Two bevel gears turn the tool flange of a robot. One is carried by a steel hub, and moving that hub along its axis sets the backlash of the pair, which should be 0.04 mm. The distance between hub and wrist housing has to be adjustable at assembly.

- The hub's flat flange is 90 mm across, with a 66 mm pilot that enters the housing.
- Seven M5 screws on a 78 mm circle, at 51° and then every 43° from the line toward the tool flange.
- The gap differs from unit to unit, from 0.1 to 0.9 mm.
- The screws press with 63 kN in all; the joint carries 160 N m at peak.
- The joint's outer edge is open to workshop air. Grease is sealed off elsewhere.
- 200 wrists a year.

The fitter needs to try a thickness, turn the gears and try another, so I make this a flat ring from a set of sheet thicknesses between 0.1 and 0.9 mm. The drawn one is 0.5 mm, the middle of the set.

Its outline is 89 mm, just inside the flange, and its bore is 66.4 mm, clear of the pilot, which alone centres the hub. The seven 5.5 mm holes copy the uneven screw pattern, including the 102° toward the tool flange where there are none. The narrowest web beside a hole is 2.7 mm.

Some 2,590 mm² carry the 63 kN, which is 24 N/mm². With a friction of 0.1 the joint holds about 245 N m against the 160 needed. The rim is exposed and paint would spoil the thickness, so the sheet is stainless 304. The laser cuts every thickness from the same outline.

CAD program (CadQuery, mm):

```python
"""Bevel shim."""

import math
import cadquery as cq

SHIM = 0.5  # shims are drawn at the middle of their set, 0.1 to 0.9
CLEAR = {3: 3.4, 4: 4.5, 5: 5.5, 6: 6.6, 8: 9, 10: 11, 12: 13.5, 16: 18}


def circle_of(count, across, at=(0, 0), first=0, step=None):
    """Spots on a bolt circle."""
    return at_angles([first + k * (step or 360 / count) for k in range(count)], across, at)


def at_angles(angles, across, at=(0, 0)):
    return [(at[0] + across / 2 * math.cos(math.radians(a)), at[1] + across / 2 * math.sin(math.radians(a))) for a in angles]


HUB_SCREWS = circle_of(7, 78, first=51, step=43)
HUB_PILOT = 66

# sets the bevel pair's backlash
BEVEL_SHIM = (
    cq.Workplane("XY")
    .circle(89 / 2)
    .circle((HUB_PILOT + 0.4) / 2)
    .pushPoints(HUB_SCREWS)
    .circle(CLEAR[5] / 2)
    .extrude(SHIM)
)

result = BEVEL_SHIM
```
